One hand holds this handle housing of an electronic 8-channel pipette for hours; it rests on the forefinger, carries 180 g, takes 60 N from below when the thumb ejects tips, and is wiped with 70% ethanol. Heights run from the lower end face, which a nut presses upward: an inner frame slides in from above, 22.8 mm wide at its top, and stands at 1.6 mm on a 19.6 mm shoulder, with an 18 mm spigot through the end and a 3 mm wide key reaching 11 mm behind the axis. A fascia closes the front from 38 to 103 mm, a cover closes the top with screws 9.5 mm either side of the axis and 16 mm behind it, a 7 mm wide push strip 9.4 mm before the axis must not swing out below 15 mm, and a stand's contacts enter from below through a 12 × 5 mm field, 19.3 mm behind the axis; a circuit board, its underside at 92.6 mm, takes the push of a USB plug from above, 23.5 mm behind the axis; 6,000 a year.

The hand and the ethanol both call for a handle without a seam in the palm, so this is one PC-ABS injection moulding, not two half shells. Its core must then leave through the top. The sides therefore lean outward, by 2.3° at the foot and about 1° at the top, from a width of 23 mm at the nut. The wall is 1.6 mm throughout, and the hook for the forefinger is hollow and open to the top as well.

The floor is clamped between nut and frame. A 60 N pull on the frame bears on a ring from 18.2 to 19.6 mm: 60 / 42 mm² = 1.4 MPa. Two cheeks hold the frame's key with 0.1 mm of play a side, and two ribs stop the push strip 0.2 mm in front of its face.

The cover's screw bosses are tied to the wall and narrow toward the top, so that they release from the core. The contact opening is 13.6 × 6.4 mm, which clears the stand's field by at least 0.6 mm all round.

CAD program (build123d, mm):

```python
"""Body. Y runs up the pipette's axis and Z to the front; the lower end face lies at Y = 85."""

import math
from functools import cache
from build123d import *

DRAFT = 0.6
SLOPE = math.tan(math.radians(DRAFT))
GAP = 0.1  # at seams
COLLAR_TOP_Y = 94.5
PUSH_T = 1.5
PUSH_W = 7
PUSH_Z = 7.9
NUT_Y = 75
NUT_H = 10
THREAD_D = 18
WALL = 1.6
BODY_Y, TOP_Y, TOP_EDGE, SEAM_EDGE = NUT_Y + NUT_H, 194, 1.8, 0.4
FLOOR_Y = BODY_Y + WALL
HANDLE = [((BODY_Y, -13), (BODY_Y, 12), 11, 12, 0.62), ((90, -13.15), (90, 12.4), 10.9, 12.25, 0.62), ((99, -13.4), (99, 13.1), 10.7, 12.7, 0.62),
          ((112, -13.75), (112, 14.05), 10.4, 13.3, 0.63), ((128, -14.15), (128, 15), 10, 13.9, 0.64), ((144, -14.5), (146, 15.65), 9.5, 14.3, 0.65),
          ((156, -14.75), (162, 16), 9, 14.7, 0.66), ((164, -15), (177, 16.2), 8.5, 15.8, 0.68), ((169.3, -15.5), (191, 16.4), 7.7, 17.8, 0.7),
          ((172.6, -16.6), (205, 16.4), 6.8, 20.5, 0.72), ((174.4, -18.8), (218, 13), 6, 23, 0.74), ((175, -22), (227, 0), 5.5, 23, 0.74),
          ((173.6, -27.5), (227, -20), 5.2, 22, 0.74), ((170.3, -34), (220, -40), 5, 20, 0.74), ((167, -39), (213, -52), 5, 19, 0.74), ((164.5, -42.5), (208, -58), 5, 18, 0.74)]
FRONT_FULLNESS = 0.63
CROWN = [(TOP_Y, -6), (192.4, -16), (187.5, -25), (179, -33), (170, -38), (158, -41)]  # the back of the hook
FOREHEAD = [(TOP_Y, 6), (190.5, 19)]
FASCIA_Y, FASCIA_TOP_Y, FASCIA_EDGE = 122.7, 188.4, [(122, 10.8), (155, 5.3), (189.3, 2.7)]
BROW_Y = 185  # the cover carries the rim above the fascia
CONTACT_W, CONTACT_L, CONTACT_Z = 13.6, 6.4, -19.3
COVER_SCREWS, COVER_SEAT_Y = [(-9.5, -16), (9.5, -16)], 189.6
USB_Z = -23.5
KEY_W, KEY_H = 3, 3.4  # keeps the frame from turning with the nut
TOP_BOARD_Y = 177.6


def turned(*points):
    """A solid of revolution about Z, from (radius, z) points."""
    with BuildPart() as part:
        with BuildSketch(Plane.XZ):
            Polygon(*points, align=None)
        revolve(axis=Axis.Z)
    return part.part


def post(d, z0, z1):
    """A round post or core pin, d across at z0, that narrows by the draft toward z1."""
    return turned((0, z0), (d / 2, z0), (d / 2 - abs(z1 - z0) * SLOPE, z1), (0, z1))


def slab(x, y, z):
    """A block between pairs of coordinates."""
    (x0, x1), (y0, y1), (z0, z1) = sorted(x), sorted(y), sorted(z)
    return Solid.make_box(x1 - x0, y1 - y0, z1 - z0, Plane((x0, y0, z0)))


def rib(x, y, z0, z1, draft=DRAFT):
    """A block that narrows by the draft from z0 toward z1."""
    with BuildPart() as part:
        with BuildSketch(Plane.XY.offset(z0)):
            with Locations((sum(x) / 2, sum(y) / 2)):
                Rectangle(abs(x[1] - x[0]), abs(y[1] - y[0]))
        extrude(amount=z1 - z0, taper=draft)
    return part.part


def along(y=0, x=0, z=0):
    """Lays a piece's Z along the pipette's axis."""
    return Pos(x, y, z) * Rot(-90, 0, 0)


def half_width(p):
    """The handle widens toward the top, and the hook narrows toward its end."""
    return 11.5 + 0.04 * (p.Y - BODY_Y) - 0.00011 * (p.Y - BODY_Y) ** 2 - max(-p.Z - 12, 0) ** 2 / 240 + max(-p.Z - 4, 0) * max(p.Y - 182, -5) / 800


@cache
def handle_form(inset):
    """Handle and hook in one loft, inset from the skin, before the crown is cut."""
    sections = []
    for rear, front, rear_depth, front_depth, full in HANDLE:
        a, d = Vector(0, *rear), Vector(0, front[0], front[1] - inset)
        way = (d - a).normalized()
        a += way * inset
        b, c = a + way * (rear_depth - inset), d - way * (front_depth - inset)
        edges = []
        for s in (1, -1):
            out = lambda p, share=1: p + Vector(s * share * (half_width(p) - inset), 0, 0)
            side = (out(c) - out(b)) / (c - b).length
            back, ahead = side * full * (b - a).length, side * FRONT_FULLNESS * (d - c).length
            edges += [Edge.make_bezier(a, out(a, full), out(b) - back, out(b)), Edge.make_bezier(out(b), out(b) + back / 9, out(c) - ahead / 9, out(c)),
                      Edge.make_bezier(out(c), out(c) + ahead, out(d, FRONT_FULLNESS), d)]
        sections.append(Wire(edges))
    return Solid.make_loft(sections)


@cache
def under_crown(inset):
    """All that lies below the top of handle and hook."""
    back, front = [(y - inset, z + 0.7 * inset) for y, z in CROWN], [(y - inset, z) for y, z in FOREHEAD]
    with BuildPart() as part:
        with BuildSketch(Plane.YZ):
            with BuildLine():
                Spline(*back, tangents=[(0, -1), (-0.99, -0.15)])
                TangentArc(*front, tangent=(0, 1))
                Line(back[0], front[0])
                Polyline(back[-1], (0, back[-1][1]), (0, front[1][1]), front[1])
            make_face()
        extrude(amount=60)
    return Pos(-30, 0, 0) * part.part


@cache
def handle_skin():
    with BuildPart() as part:
        add(handle_form(0))
        add(under_crown(0), mode=Mode.INTERSECT)
        top = [f for f in part.faces() if f.bounding_box().max.Y > TOP_Y - 0.1 and f.normal_at().Y > 0.4]
        fillet([e for e in ShapeList(e for f in top for e in f.edges()) if sum(e in f.edges() for f in top) == 1], TOP_EDGE)
    return part.part


@cache
def fascia_mask(grow):
    """The fascia's outline as seen from the side, and its round lower end."""
    low, _, high = FASCIA_EDGE
    with BuildPart() as part:
        with BuildSketch(Plane.YZ) as side:
            with BuildLine():
                ThreePointArc(*FASCIA_EDGE)
                Polyline(high, (FASCIA_TOP_Y - 1.5, 40), (low[0], 40), low)
            make_face()
            for corner, radius in ((high, 4), (low, 3.5)):
                fillet(side.vertices().sort_by_distance((*corner, 0))[0], radius)
            if grow:
                offset(amount=grow, kind=Kind.INTERSECTION)
        extrude(amount=40)
        with BuildSketch():
            with Locations((20, FASCIA_Y + 50)):
                Ellipse(33 + grow, 50 + grow, rotation=180)
        extrude(amount=50, mode=Mode.INTERSECT)
    return Pos(-20, 0, 0) * part.part


def brow_mask(grow):
    return along() * rib((-20, 20), (-30, grow - FASCIA_EDGE[2][1] + 1.6), TOP_Y + 10, BROW_Y - grow)


def contact_window():
    return along(z=CONTACT_Z) * rib((-CONTACT_W / 2, CONTACT_W / 2), (-CONTACT_L / 2, CONTACT_L / 2), TOP_BOARD_Y + 1, 171)


with BuildPart() as room:
    add(handle_form(WALL))
    add(slab((-20, 20), (0, FLOOR_Y), (-20, 20)), mode=Mode.SUBTRACT)
    for s in (-1, 1):  # cheeks for the frame's key
        add(along() * rib((s * (KEY_W / 2 + 0.1), s * (KEY_W / 2 + 1.6)), (10, 12.4), FLOOR_Y - 1, FLOOR_Y + KEY_H), mode=Mode.SUBTRACT)
    for s in (-1, 1):  # ribs that keep the push strip from swinging out
        add(along() * rib((s * (PUSH_W / 2 - 1), s * (PUSH_W / 2 + 0.3)), (-13, -PUSH_Z - PUSH_T - 0.2), FLOOR_Y - 1, COLLAR_TOP_Y + 6), mode=Mode.SUBTRACT)
    for x, z in COVER_SCREWS:  # bosses tied to the wall
        add([along(0, x, z) * post(4.2, 160, COVER_SEAT_Y - 1.2), along(0, x, z) * rib((0, x), (-0.8, 0.8), 160, COVER_SEAT_Y - 3)], mode=Mode.SUBTRACT)
    add(along(z=USB_Z - 2.5) * rib((-4, 4), (-0.7, 0.7), 170, TOP_BOARD_Y), mode=Mode.SUBTRACT)  # props the circuit board under its USB socket
with BuildPart() as part:
    add(handle_skin())
    chamfer(part.faces().sort_by(Axis.Y)[0].edges(), SEAM_EDGE)
    add(room.part, mode=Mode.SUBTRACT)
    add([fascia_mask(GAP), brow_mask(GAP), contact_window()], mode=Mode.SUBTRACT)
    add(along(BODY_Y - 1) * Solid.make_cylinder(THREAD_D / 2 + 0.1, WALL + 1.5), mode=Mode.SUBTRACT)
    add([along(0, x, z) * post(1.4, COVER_SEAT_Y, COVER_SEAT_Y - 6.6) for x, z in COVER_SCREWS], mode=Mode.SUBTRACT)

result = part.part
```
